Inside a spectrograph's barrel, lenses, a grating and spacers stand in a stack that must be held down from one end. Datum: the barrel's end face, with depths measured inward. The barrel has an M32 x 0.75 internal thread, 8 mm deep. The stack's last piece is a spacer tube, 30 mm outside and 26 mm inside, whose end lies at 6.3 mm. A flat housing closes the end face later, so nothing may stand proud.

Light for the detector passes through the middle and needs at least 20 mm. The stack weighs 0.1 kg and sees 13 g in a hard landing. It is tightened once, by hand, at assembly, and must then stay put under vibration from -10 to 45 °C. We need 60 a year.

The load is only about 13 N, so handling and light decide this ring. It is turned from 6061-T6, threaded M32 x 0.75 over its whole outside and parted off.

At 3.5 mm thick it has more than four turns of thread, enough to start straight by hand, and it ends 2.8 mm below the barrel's face. The 25 mm bore leaves the light more than it needs, while the ring still covers the spacer's whole end and presses on it evenly.

There is no room for a hexagon or a knurl inside the barrel. Two blind holes, 1.2 mm across and 2 mm deep on a 28 mm circle, take a pin spanner instead. Removable thread lock keeps the ring from working loose.

The part in build123d (millimetres):

```python
"""Retaining ring. z = 0 is its face on the spacer, 6.3 mm inside the barrel's end face; z points out toward that end face."""

import math
from collections import namedtuple
from build123d import *

CUT = Mode.SUBTRACT
STANDING = (Align.CENTER, Align.CENTER, Align.MIN)
DOWN = (0, 0, -1)
PITCH = {2: 0.4, 2.5: 0.45, 3: 0.5, 4: 0.7}
Holes = namedtuple("Holes", "at along d depth kind blind", defaults=("drill", False))


def polar(r, angle):
    return r * math.cos(math.radians(angle)), r * math.sin(math.radians(angle))


def circle_of(d, count, start=0):
    return [polar(d / 2, start + 360 * k / count) for k in range(count)]


def level(points, z):
    return [(x, y, z) for x, y in points]


OPTIC_THREAD = 32
RETAINER_T = 3.5
RETAINER_PROFILE = [(12.5, 0), (OPTIC_THREAD / 2, 0), (OPTIC_THREAD / 2, RETAINER_T), (12.5, RETAINER_T)]
RETAINER_HOLES = Holes(level(circle_of(28, 2), RETAINER_T), DOWN, 1.2, 2, "drill", True)


def drill(*sets):
    """Holes in the piece being built. Blind tapped and reamed ones have their pilot below them."""
    for holes in sets:
        with Locations(*[Plane(tuple(mouth), z_dir=tuple(holes.along)) for mouth in holes.at]):
            Cylinder(holes.d / 2, holes.depth, align=STANDING, mode=CUT)
            if holes.blind and holes.kind in ("tap", "ream"):
                Cylinder(pilot(holes) / 2, holes.depth + 1.5, align=STANDING, mode=CUT)


def pilot(holes):
    return round(20 * (holes.d - {"tap": PITCH.get(holes.d), "ream": 0.2}.get(holes.kind, 0))) / 20


def half_section(profile):
    with BuildSketch(Plane.XZ) as section:
        Polygon(*profile, align=None)
    return section.sketch


def turned(profile, *holes):
    with BuildPart() as piece:
        revolve(half_section(profile), Axis.Z)
        drill(*holes)
    return piece.part


result = turned(RETAINER_PROFILE, RETAINER_HOLES)
```
